This pin joins a hydraulic cylinder's rod to the link it moves, on a machine that works in mud and is greased in the field without taking joints apart. The rod ends in a fork 60 mm wide overall, bored 30.04 mm, with a 21 mm slot in its middle; in the slot swings a 20 mm lug with a bush of 30.15 mm bore. The hardest cylinder pushes with 62 kN, the pin must not work its way out, and 480 a year are needed.

The pin should stay still in the fork and turn only in the lug's bush, where the grease goes. I turn it from 36 mm hexagon bar in 42CrMo4, so the head needs no milling. The shank is 29.94 mm in diameter and 59.5 mm long. Being 0.5 mm shorter than the fork, it lets an M24 lock nut clamp the fork itself.

In double shear, 31 kN on about 684 mm² gives 45 MPa. Bending at the middle is 31 kN × 15.25 mm = 473 N m, or about 200 MPa with the grease hole counted; that is why I use an alloy steel.

Grease enters an M6 thread in the head, runs down a 5 mm bore and leaves by a 3 mm cross hole 30 mm below the head, in the middle of the lug. A relief behind the shank gives the thread a clean end.

The model, in CadQuery:

```python
"""Fork pin."""

import math
import cadquery as cq

THREAD_PITCH = {6: 1, 8: 1.25, 10: 1.5, 12: 1.75, 16: 2, 20: 2.5, 24: 3, 30: 1.5, 42: 2, 45: 1.5}
PIN = 30
PIN_THREAD = 24
PIN_FLATS = 36
FORK = 60
PIN_SHANK = PIN - 0.06
PIN_HEAD = 8
GREASE_REACH = 45


def turned(*profile):
    """Revolves corners (diameter, z) about Z."""
    points = [(d / 2, z) for d, z in profile]
    return cq.Workplane("XZ").polyline(points).close().revolve(360, (0, 0, 0), (0, 1, 0))


def hex_pin(flats, thread, tip, shank, bore):
    """Turned from hexagon bar: a head on z = 0, the corners of the shank, a relief, and a thread down to the tip."""
    corners, pitch, shoulder = flats / math.cos(math.pi / 6), THREAD_PITCH[thread], shank[-1][1]
    relief, start = thread - 1.5 * pitch, shoulder - 2 * pitch + 1
    pin = turned(
        *bore,
        (flats - 1, PIN_HEAD),
        (corners + 1, PIN_HEAD - 2.5),
        (corners + 1, 0),
        *shank,
        (relief, shoulder),
        (relief, start),
        (thread, start),
        (thread, 2 - tip),
        (thread - 2 * 2, -tip),
        (0, -tip),
    )
    bar = cq.Workplane("XY").workplane(offset=-tip).polygon(6, corners).extrude(tip + PIN_HEAD)
    return pin.intersect(bar)


grip = FORK

outlet = -min(grip / 2, GREASE_REACH)
pin = hex_pin(
    PIN_FLATS,
    PIN_THREAD,
    grip + 30,
    shank=[(PIN_SHANK, 0), (PIN_SHANK, 0.5 - grip + 1.5), (PIN_SHANK - 2 * 1.5, 0.5 - grip)],
    bore=[(0, outlet - 4.5), (5, outlet - 3), (5, 0), (6, 0), (6, PIN_HEAD)],
)
result = pin.cut(cq.Workplane("YZ").center(0, outlet).circle(3 / 2).extrude(PIN))
```
